- Four of these stand between a robot's deck and the foot plate of its lamp tower, one round each M8 bolt.
- Datum: the deck's top face. The foot plate's underside must lie 29 mm above it.
- Deck: 2 mm aluminium sheet with a 15 mm hole on the bolt's axis; below it is a solid bar with the M8 thread.
- Foot plate: 10 mm hole.
- Each must stay in place by itself while the tower is lowered, since nobody can reach in.
- Load: up to 10 kN of bolt clamping, plus 250 N either way from the tower.
- 80 a year.

A short turned tube meets all of this. The length of 29 mm is what matters, because four unequal spacers would lean the tower; both ends are faced square.

To keep it standing, the lower end has a spigot, 14 mm across and 1.5 mm long, that drops into the deck's 15 mm hole. It is shorter than the sheet is thick, so it never touches the bar below and the shoulder carries the load.

The 20 mm diameter follows from that shoulder. Inside its 0.5 mm chamfer it bears on a ring from 15 to 19 mm, 107 mm², so 10 kN presses with 94 MPa. The deck sheet takes this; an 18 mm spacer would leave only 50 mm² and about 200 MPa, more than the sheet's yield.

A 9 mm bore lets the bolt through. 6061-T6 bar is strong enough and turns cleanly.

The model, in CadQuery:

```python
"""Tower spacer."""

import cadquery as cq

SHEET = 2  # deck, and the tower's tray that lies on the foot plate
EDGE = 0.5  # lead-in chamfer of turned pieces
TRAY_H = 35  # from the deck's top face to the top of that tray
FOOT_PLATE = (280, 270, 4)
SPACER_L = TRAY_H - SHEET
SPACER_D = 20
SPACER_BORE = 9
TOWER_SPACER_L = SPACER_L - FOOT_PLATE[2]
SPIGOT_D = 14
SPIGOT_L = 1.5

spacer = (
    cq.Workplane("XY")
    .circle(SPACER_D / 2)
    .extrude(TOWER_SPACER_L)
    .edges("%CIRCLE")
    .chamfer(EDGE)
    .faces("<Z")
    .workplane()
    .circle(SPIGOT_D / 2)
    .extrude(SPIGOT_L)
    .faces("<Z")
    .edges()
    .chamfer(EDGE)
    .faces("<Z")
    .workplane()
    .hole(SPACER_BORE)
)

result = spacer
```
